The crawler's tether plugs into a hinged piece at the tail, which swings up with the pull. Please design it; 150 a year.

Measure from the hinge axis, along the piece. It swings in a fork 26 mm wide, on two pins with M6 ends that screw in from both sides, up to 9 mm deep each. At 0 degrees it rests on a floor 15 mm below the axis. At 95 degrees it must land on a pad 17.4 mm ahead of the axis and 18 to 26 mm above it. The fork's cheeks reach 12 mm behind the axis.

The plug is 316 stainless and has an M24 x 1.5 nut and a 15.8 mm nose, 11 mm long, with an O-ring. Behind it sits a 16 mm contact insert, 5.5 mm long. A 3 mm lead leaves on the right through an M8 x 1 gland. Working pull is 580 N; the tether breaks at 7.1 kN. Sewage, 50 m deep.

The two rest positions fix the body's diameter. At 30 mm it lies on the floor at 0 degrees and meets the upper pad at 95. Its front end is rounded to turn inside the fork, and two flats bring it to 25.4 mm, which leaves 0.3 mm a side.

It is turned from 316 stainless, which stands sewage. The plug's nut is 316 too, and two such threads gall and seize if they are undone daily while dry, so the M24 thread must be wiped clean and coated with anti-seize paste before the plug goes on. A 16 mm bore from the rear takes insert and plug nose, and stops 17 mm from the axis, so the M6 cross thread for the pins runs through solid metal. The gland's thread enters the bore 23 mm from the axis, behind the fork's cheeks.

The weakest ring is the undercut before the M24 thread: 21.8 mm outside, 16 mm inside, 172 mm². The working pull makes 3.4 MPa there. Even at the tether's breaking load it is only 41 MPa; the hinge's pins would give way first.

CAD program (CadQuery, mm):

```python
"""Tether socket."""

import cadquery as cq

SOCKET_D, SOCKET_X, SOCKET_END, SOCKET_GLAND = 30, 12.7, 32, 23


def socket_blank():
    r, end = SOCKET_D / 2, SOCKET_END
    return (
        cq.Workplane("XZ")
        .moveTo(0, 1 - r)
        .lineTo(1, 1 - r)
        .tangentArcPoint((r, 0), relative=False)
        .lineTo(r, end)
        .lineTo(10.9, end)
        .lineTo(10.9, end + 3)
        .lineTo(12, end + 3)
        .lineTo(12, end + 11)
        .lineTo(11, end + 12)
        .lineTo(8.5, end + 12)
        .lineTo(8, end + 11.5)
        .lineTo(8, 17)
        .lineTo(0, 17)
        .close()
        .revolve(360, (0, 0), (0, 1))
    )


def tap(x, z, d, depth):
    """A tapped hole along +x, cut at its thread diameter."""
    return cq.Workplane("YZ", origin=(x, 0, z)).circle(d / 2).extrude(depth)


blank = socket_blank()
socket = (
    blank.intersect(cq.Workplane("XY").box(2 * SOCKET_X, 40, 100))
    .cut(tap(-SOCKET_X, 0, 6, 2 * SOCKET_X))
    .cut(tap(-SOCKET_X, SOCKET_GLAND, 8, SOCKET_X - 6))
)

result = socket
```
